Reed switches sense the end positions of an air-driven valve. Each one is clamped to a sheet bracket by two M3 x 8 screws of stainless steel 316 and must slide a few millimetres for setting. Design the piece that takes the screws' threads on the far side of the switch.

Datum: the line through the two screws, which are 14 mm apart, on the bracket's switch side. The bracket is 2 mm thick and slotted, and the switch's flange on it is 3 mm thick. The switch body is 23 mm long and 6 mm high and starts 4 mm to one side of the screw line. A magnet passes in front, so nothing should stand higher than the body.

There is no room for a spanner behind the switch. The place reaches about 110 °C. The magnet's field at the reed must not be disturbed. Each valve has two switches, which makes 600 pieces a year.

With no room for a spanner, loose nuts would spin. One strip with both threads cannot turn, and it slides along with the switch during setting.

The screws decide the thickness: 8 mm less 2 mm of bracket and 3 mm of flange leaves 3 mm. A 3 mm strip uses all of it, six turns of M3, and finishes level with the 6 mm switch body. It is 7 mm wide, which leaves 0.5 mm beside the body, and 23 mm long like the switch.

Ordinary steel would draw the magnet's field away from the reed. 304 is practically non-magnetic, and its threads stand repeated setting better than aluminium's. The screws are stainless too and can seize in it when dry, so their threads get a little PFPE grease. The blanks are laser-cut from 3 mm sheet, since the outline carries no fit, then drilled and tapped.

The model, in OpenSCAD:

```openscad
// Nut strip. z = 0 is its face on the switch's flange, 3 mm off the bracket; z points away from the bracket.

$fn = 96;

SWITCH_L = 23;
SWITCH_PITCH = 14;
STRIP_W = 7;
STRIP_T = 3;
HOLE_D = 3;
SIDES = [-1, 1];
eps = 0.01;

difference() {
    translate([-SWITCH_L / 2, -STRIP_W / 2, 0])
        cube([SWITCH_L, STRIP_W, STRIP_T]);

    for (side = SIDES)
        translate([side * SWITCH_PITCH / 2, 0, -eps])
            cylinder(d = HOLE_D, h = STRIP_T + 2 * eps);
}
```
